A desk robot's torso stands on this platform in the plinth: its flat underside, 22.5 to 23 mm in radius, lies 35.3 mm above the desk, and three 2.9 mm screws at 15 mm radius (-34°, 86° and 206° from the plinth's x axis) draw it down, their heads under a 2.5 mm floor whose top is at 23.5 mm. Floor and torso have central 15.2 mm holes to locate on, plugs 10.8 mm across must pass through, and a gate stub stands out under the torso at x 7.3, y 10.8 mm. Round the platform lies a light ring with its top at 34 mm and inner edge at 43 mm radius, stepping in to 37.2 mm within about 26° of the front (-y) by 8 mm bends; its 1.5 mm inner flange at 32.2 mm must be held down, a hand presses 70 N through the torso, and 10,000 are needed a year.

The deck is a visible plate that also carries the torso, so I mould it in ABS with its supports in one piece.

Three 6.2 mm posts reach from the plate to the floor at 23.5 mm. The screws run through them, so their clamping force goes straight down and doesn't bend the plate. A central tube locates both neighbours: 14.9 mm across where it enters the floor and 15 mm where it stands 1.5 mm into the torso. Its bore is 11.7 mm at the narrow end, which passes the 10.8 mm plugs.

The rim is 1.8 mm thick. It rests on the light ring's flange and holds it down, with 0.2 mm of play round the edge. From a flat of 23 mm radius the top falls to 34 mm, flush with the ring. A dimple 0.8 mm deep takes the torso's gate stub, so the torso sits flat. All posts and bores draw downward, so the tool needs no slides.

The part in CadQuery (millimetres):

```python
"""Deck."""

import math
import cadquery as cq

WALL = 2.2
DRAFT, PIN_DRAFT = 0.7, 0.55  # degrees: on bosses and ribs, and on long pins and walls
BIG_CLEAR = 3.3
BIG_BOSS = 5.8
PLAY = 0.2  # round a moulding that lies in another; on the diameter in running fits
GATE_ROOM = 0.8
BASE_TURN = 34  # against the torso
BASE_SEAM = 16
BASE_TOP = 34
DECK_R = 43
PANEL_R, PANEL_STRIP, PANEL_HALF, BEND_R = 39, 1.8, 24, 8  # touch panel: radius, light strip behind it, half angle, and the radius of the S-bends at its ends
DECK_EDGE = (DECK_R, PANEL_R - PANEL_STRIP, PANEL_HALF + 2)
RING_T = 1.8
DECK_TOP, DECK_FLAT_R, DECK_CROWN_R = 35.3, 23, 36.5
WELL_FLOOR = 23.5
POST_R, POST_ANGLES, CABLE_HOLE, SPIGOT_D, SPIGOT_H = 15, (0, 120, 240), 12, 15, 1.5  # torso to base
BOWL_GATE = (0, 13)  # over a dimple in the deck


def across(middle, width):
    return middle - width / 2, middle + width / 2


def polar(r, angle):
    return r * math.cos(math.radians(angle)), r * math.sin(math.radians(angle))


BASE_POSTS = [polar(POST_R, a - BASE_TURN) for a in POST_ANGLES]


def post(x, y, z0, z1, d, draft):
    """An upright pin, boss or hole of diameter d at z0; it widens toward z1 by the draft."""
    length = abs(z1 - z0)
    end_r = d / 2 + length * math.tan(math.radians(draft))
    return cq.Workplane(obj=cq.Solid.makeCone(d / 2, end_r, length, cq.Vector(x, y, z0), cq.Vector(0, 0, z1 - z0)))


def bend_angles(edge):
    """Where an edge of the light ring leaves the panel's circle and where it meets its own, from the front."""
    r, panel_r, middle = edge
    a, b = r - BEND_R, panel_r + BEND_R
    return across(middle, math.degrees(math.acos((a * a + b * b - 4 * BEND_R**2) / (2 * a * b))))


def dented(edge, grow, z0, z1):
    """All that lies inside an edge of the light ring, or grow outside it: a disc that swings round the touch panel in two S-bends."""
    (r, panel_r, _), (inner, outer) = edge, bend_angles(edge)

    def at(radius, angle):
        return cq.Vector(*polar(radius, angle - 90), 0)

    def turn(way):
        convex, hollow = at(r - BEND_R, way * outer), at(panel_r + BEND_R, way * inner)
        return convex + (hollow - convex) * ((BEND_R + grow) / (2 * BEND_R))

    start = at(panel_r + grow, -inner)
    return (
        cq.Workplane("XY", origin=(0, 0, z0))
        .moveTo(start.x, start.y)
        .threePointArc(at(panel_r + grow, 0), at(panel_r + grow, inner))
        .tangentArcPoint(turn(1), relative=False)
        .tangentArcPoint(at(r + grow, outer), relative=False)
        .threePointArc(at(r + grow, 180), at(r + grow, -outer))
        .tangentArcPoint(turn(-1), relative=False)
        .tangentArcPoint(start, relative=False)
        .close()
        .extrude(z1 - z0)
    )


ledge, under = BASE_TOP - RING_T, DECK_TOP - WALL
deck = (
    cq.Workplane("XZ")
    .polyline([
        (DECK_CROWN_R, BASE_TOP),
        (DECK_R, BASE_TOP),
        (DECK_R, ledge),
        (DECK_CROWN_R - 4, ledge),
        (DECK_FLAT_R, under),
        (0, under),
        (0, DECK_TOP),
        (DECK_FLAT_R, DECK_TOP),
    ])
    .spline([(DECK_CROWN_R, BASE_TOP)], tangents=[(1, 0), (1, 0)], includeCurrent=True)  # the crown runs out flush with the light ring
    .close()
    .revolve(360, (0, 0, 0), (0, 1, 0))
    .intersect(dented(DECK_EDGE, -PLAY, BASE_SEAM, DECK_TOP + 1))
)

for x, y in BASE_POSTS:
    deck = deck.union(post(x, y, WELL_FLOOR, under + 1, BIG_BOSS + 0.4, DRAFT))

# pilots for the floor below and the torso above
deck = deck.union(post(0, 0, WELL_FLOOR - 2, under + 1, SPIGOT_D - 0.1, DRAFT))
deck = deck.union(
    cq.Workplane("XY", origin=(0, 0, under + 1)).circle(SPIGOT_D / 2).extrude(DECK_TOP + SPIGOT_H - under - 1)
)

for x, y in BASE_POSTS:
    deck = deck.cut(post(x, y, DECK_TOP + 1, BASE_SEAM, BIG_CLEAR - 0.05, PIN_DRAFT))
deck = deck.cut(post(0, 0, DECK_TOP + 3, BASE_SEAM, CABLE_HOLE - 0.3, DRAFT))

gate = post(*BOWL_GATE, DECK_TOP - GATE_ROOM, DECK_TOP + 1, 4, 10)
deck = deck.cut(gate.rotate((0, 0, 0), (0, 0, 1), -BASE_TURN))

result = deck
```
